The shoulder servo of a desktop arm needs a stand on the turntable. Origin: on the turntable's top, in the plane where the servo's ears seat; y runs backward, z up.

- Shoulder axis at x = 0, z = 45. The servo enters from the front. Its case is 20 mm wide and spans z = 14.7 to 55.1. Ear screws of 3.5 mm sit at x = ±5, z = 10.15 and 59.65.
- A lead grommet 4 mm wide stands 1.2 mm proud of the case's upper end, near its back.
- The turntable is 98 mm across, its centre at y = −24. It has pilot holes for 2.9 mm screws at (−17, 13) and (15, 9.5), and a groove 6.3 mm wide, 14.3 mm long and 1.8 mm deep that starts 0.15 mm in front of the seat plane on x = 0.
- A clip for the servo's flat lead goes on top, with one 2.2 mm screw.
- The servo stalls at 1.0 N m.
- Make 30 a year.

The servo's ears need a hold above and below the case, 49.5 mm apart. A foot 14.4 mm high takes the lower screws. One post beside the case carries a bar for the upper ones, and the other side stays open.

At stall the upper ear pushes with 1.0 N m / 49.5 mm = 20 N. The post is 8.75 × 9 mm, and 45 mm below the push it sees 20 × 45 / 115 mm³ = 8 MPa. PLA carries that along its layers but is weaker across them, so the mount is printed on its front face and the layers run up the post. A 2.4 mm gusset stiffens it from behind.

A notch in the bar lets the lead's grommet slide past as the servo goes in. The 46 × 18.6 mm foot stays inside the turntable's edge. Its key, 6 × 14 × 1.6 mm, sets the direction, so the two screws only have to clamp.

The part in CadQuery (millimetres):

```python
"""Shoulder mount."""

import cadquery as cq

SHOULDER_H = 45  # shoulder axis above the turntable's top


class Servo:
    def __init__(self, length, width, nose, pitch, rows):
        self.length = length
        self.width = width
        self.nose = nose  # output's axis from the nearer end
        self.pitch = pitch  # ear holes, along the case
        self.rows = rows  # ear holes, across it

    @property
    def middle(self):
        return self.nose - self.length / 2

    @property
    def holes(self):
        return [(self.middle + side * self.pitch / 2, y) for side in (-1, 1) for y in self.rows]


STANDARD = Servo(40.4, 20, 10.1, 49.5, (-5, 5))
SERVO_PLAY = 0.25  # from the servo's case to the post and to the bar
GROMMET_WAY = (4.4, 3.6)
PILOT_22 = 1.7
PILOT_35 = 2.7
CLEAR_3 = 3.4
LEAD_IN = 0.4
PILOT_SHORT, PILOT_LONG = 6, 8  # depths
FOOT_W, FOOT_D, FOOT_H = 46, 18.6, 14.4
FOOT_SCREWS = [(-17, 13), (15, 9.5)]
MOUNT_T, MOUNT_H, MOUNT_POST_X, MOUNT_BAR_X = 9, 68, -19, 11
KEY_W = 6
KEY_L = 14
KEY_H = 1.6
GUSSET_T = 2.4
CLIP_AT = (6.5, 4.5)


def pilots(places, d, depth):
    """Pilot holes down from each place, with a lead-in."""
    return places.cskHole(d, d + 2 * LEAD_IN, 90, depth)


post_face = -STANDARD.width / 2 - SERVO_PLAY
bar_z = SHOULDER_H + STANDARD.nose + SERVO_PLAY

foot = cq.Workplane("XY").box(FOOT_W, FOOT_D, FOOT_H, centered=(True, False, False))
post = (
    cq.Workplane("XZ")
    .polyline([
        (MOUNT_POST_X, FOOT_H),
        (post_face, FOOT_H),
        (post_face, bar_z),
        (MOUNT_BAR_X, bar_z),
        (MOUNT_BAR_X, MOUNT_H),
        (MOUNT_POST_X, MOUNT_H),
    ])
    .close()
    .extrude(-MOUNT_T)
    .edges("|Y and >Z")
    .fillet(1.5)
)
grommet_way = (  # passes the servo's lead
    cq.Workplane("XZ")
    .center(0, bar_z)
    .rect(*GROMMET_WAY)
    .extrude(-MOUNT_T)
)
gusset = (
    cq.Workplane("YZ", origin=(post_face, 0, 0))
    .polyline([(MOUNT_T, FOOT_H), (FOOT_D, FOOT_H), (MOUNT_T, bar_z)])
    .close()
    .extrude(-GUSSET_T)
)
key = (
    cq.Workplane("XY", origin=(0, 0, -KEY_H))
    .box(KEY_W, KEY_L, KEY_H, centered=(True, False, False))
    .faces("<Z")
    .edges()
    .chamfer(LEAD_IN)
)
mount = foot.union(post.cut(grommet_way)).union(gusset).union(key)

mount = pilots(
    mount.copyWorkplane(cq.Workplane("XZ")).pushPoints([(y, SHOULDER_H + x) for x, y in STANDARD.holes]),
    PILOT_35,
    PILOT_LONG,
)
mount = pilots(
    mount.copyWorkplane(cq.Workplane("XY", origin=(0, 0, MOUNT_H))).pushPoints([CLIP_AT]),
    PILOT_22,
    PILOT_SHORT,
)
mount = (
    mount.copyWorkplane(cq.Workplane("XY", origin=(0, 0, FOOT_H)))
    .pushPoints(FOOT_SCREWS)
    .hole(CLEAR_3, FOOT_H)
)

result = mount
```
